- Pulls the jaws of a hand rivet tool with up to 6.5 kN, and lets broken stems of up to 2.8 mm fall out through its length.
- Datum: the rod's axis, at the lever's pin, locked position.
- The pin is 5 mm thick and must stay clear of the stems, with its centre 5 mm below the axis. The lever's ears are 13 mm apart inside.
- In front, a jaw case with an M13 x 1 thread tapped 16.5 mm deep seats against the rod 28.4 mm ahead of the datum.
- An 8.3 mm pusher slides inside the rod's front. Its rear face rests 35.8 mm ahead, and an 8 mm spring behind it needs 19.9 mm.
- The tail runs in a 9.5 mm bore from 5.4 to 13.5 mm behind the datum, and must still pass through it after moving 6.6 mm forward.
- Greased; 20,000 a year.

Everything here is round except the pin's eye, so the rod is turned from 42CrMo4 bar, drilled through, milled on its flats and hardened. The tail is ground to 9.4 mm.

The front pocket is 8.5 mm wide and 26 mm deep, for pusher and spring. It leaves the weakest plain section at the thread relief: 11.5 mm outside, 47 mm², 138 MPa of tension at 6.5 kN. The pin pulls 5 mm off the axis, which bends the rod as well: if the relief took the whole 32.5 N·m on its section modulus of 105 mm³, that would add 310 MPa. The 448 MPa together stay below the steel's yield of at least 750 MPa, hardened and tempered.

The pin must pass under the stems. A deep collar, milled to 12.4 mm between the ears, puts the 5.1 mm hole wholly below the 3.5 mm bore, with 0.7 mm between them. The collar rises in a 45° cone with a 3 mm root radius, because a sharp corner so near the hole would concentrate the pull.

A funnel at the pocket's floor leads stems into the bore, which widens to 5.5 mm at the tail. The tail ends 21.5 mm behind the pin, so it still fills its guide with the rod forward.

CAD program (CadQuery, mm):

```python
"""Pull rod. X runs back along its axis and Z up; the brief's datum is at x = 40."""

from math import asin, cos, degrees, radians, sin, tan
import cadquery as cq


def polar(centre, r, angle):
    return centre + cq.Vector(r * cos(radians(angle)), r * sin(radians(angle)))


def slope(angle):
    return tan(radians(angle))


def turned(v, angle):
    c, s = cos(radians(angle)), sin(radians(angle))
    return cq.Vector(v.x * c - v.y * s, v.x * s + v.y * c)


PIVOT = cq.Vector(16, -13.5)
LINK_LENGTH = 11
LINK_RISE = 5.5
LINK_PIN = polar(PIVOT, LINK_LENGTH, LINK_RISE)
ROD_PIN = cq.Vector(40, -5)
PIN_HOLE = 5.1
OPEN = -30.7


def link_turn(swing):
    arm = turned(LINK_PIN - ROD_PIN, -swing)
    return degrees(asin((ROD_PIN.y + arm.y - PIVOT.y) / LINK_LENGTH)) - LINK_RISE


def rod_travel(swing):
    arm = turned(LINK_PIN - ROD_PIN, -swing)
    return polar(PIVOT, LINK_LENGTH, LINK_RISE + link_turn(swing)).x - arm.x - ROD_PIN.x


SLEEVE_LENGTH = 30.5
SLEEVE_WALL = 5.5
SLEEVE_FLOOR = SLEEVE_WALL - SLEEVE_LENGTH
RELIEF = 2
RELIEF_DEPTH = 0.75
CASE_LENGTH = 30
CASE_THREAD = 13
CASE_X = round(SLEEVE_FLOOR - rod_travel(OPEN), 1)  # with the lever open, the case stops on the sleeve's floor
ROD_END, TAIL_D = 61.5, 9.4
ROD_SHANK, ROD_D, POCKET_D, POCKET_DEPTH = 13.5, 12, 8.5, 26
FUNNEL_D, ROD_BORE, OUTLET_D, OUTLET_X = 5.8, 3.5, 5.5, 46  # the stems' passage
SHOULDER_D, COLLAR_D, COLLAR_FRONT, COLLAR_BACK, COLLAR_TOP, COLLAR_WIDTH = 15, 21, ROD_PIN.x - 3, ROD_PIN.x + 4.5, 5, 12.4
COLLAR_FOOT, COLLAR_CONE, COLLAR_ROOT = -8.8, 45, 3  # a flat under the pin; a cone with a round root leads the pull from the waist to the pin's eye
CONE_X = COLLAR_FRONT - (COLLAR_D - ROD_D) / 2 / slope(COLLAR_CONE)
FLATS_X = CONE_X - 0.5
ROD_SHOULDER = CASE_X + CASE_LENGTH
ROD_FRONT = ROD_SHOULDER - ROD_SHANK
DRILL_POINT = 59


def spun(profile):
    """A turned shape about X from (x, diameter) pairs, inside then outside."""
    return (
        cq.Workplane("XY")
        .polyline([(x, d / 2) for x, d in profile])
        .close()
        .revolve(360, (0, 0, 0), (1, 0, 0))
    )


def rod_front():
    neck = CASE_THREAD - 2 * RELIEF_DEPTH
    return [(ROD_FRONT, neck), (ROD_FRONT + RELIEF_DEPTH, CASE_THREAD), (ROD_SHOULDER - RELIEF, CASE_THREAD), (ROD_SHOULDER - RELIEF, neck), (ROD_SHOULDER, neck), (ROD_SHOULDER, SHOULDER_D),
            (ROD_SHOULDER + 2, SHOULDER_D), (ROD_SHOULDER + 6, ROD_D), (CONE_X, ROD_D), (COLLAR_FRONT, COLLAR_D)]


def rod_tail():
    return [(ROD_END, TAIL_D - 1), (ROD_END - 0.5, TAIL_D), (COLLAR_BACK + 0.5, TAIL_D), (COLLAR_BACK, TAIL_D + 1), (COLLAR_BACK, COLLAR_D - 3), (COLLAR_BACK - 1.5, COLLAR_D)]


floor = ROD_FRONT + POCKET_DEPTH
passage = [(ROD_END, OUTLET_D), (OUTLET_X, OUTLET_D), (OUTLET_X - (OUTLET_D - ROD_BORE) / 2 / slope(DRILL_POINT), ROD_BORE), (floor + (FUNNEL_D - ROD_BORE) / 2 / slope(30), ROD_BORE), (floor, FUNNEL_D)]

rod = (
    spun([*passage, (floor, POCKET_D), (ROD_FRONT, POCKET_D), *rod_front(), *rod_tail()[::-1]])
    .edges("%CIRCLE")
    .edges(cq.selectors.NearestToPointSelector((CONE_X, 0, 0)))
    .fillet(COLLAR_ROOT)
)
flats = (
    cq.Workplane("YZ", origin=(FLATS_X, 0, 0))
    .circle(COLLAR_D)
    .moveTo(0, (COLLAR_TOP + COLLAR_FOOT) / 2)
    .rect(COLLAR_WIDTH, COLLAR_TOP - COLLAR_FOOT)
    .extrude(ROD_END - FLATS_X)
)
pin_hole = (
    cq.Workplane("XZ", origin=(ROD_PIN.x, 0, ROD_PIN.y))
    .circle(PIN_HOLE / 2)
    .extrude(20, both=True)
)

result = rod.cut(flats).cut(pin_hole)
```
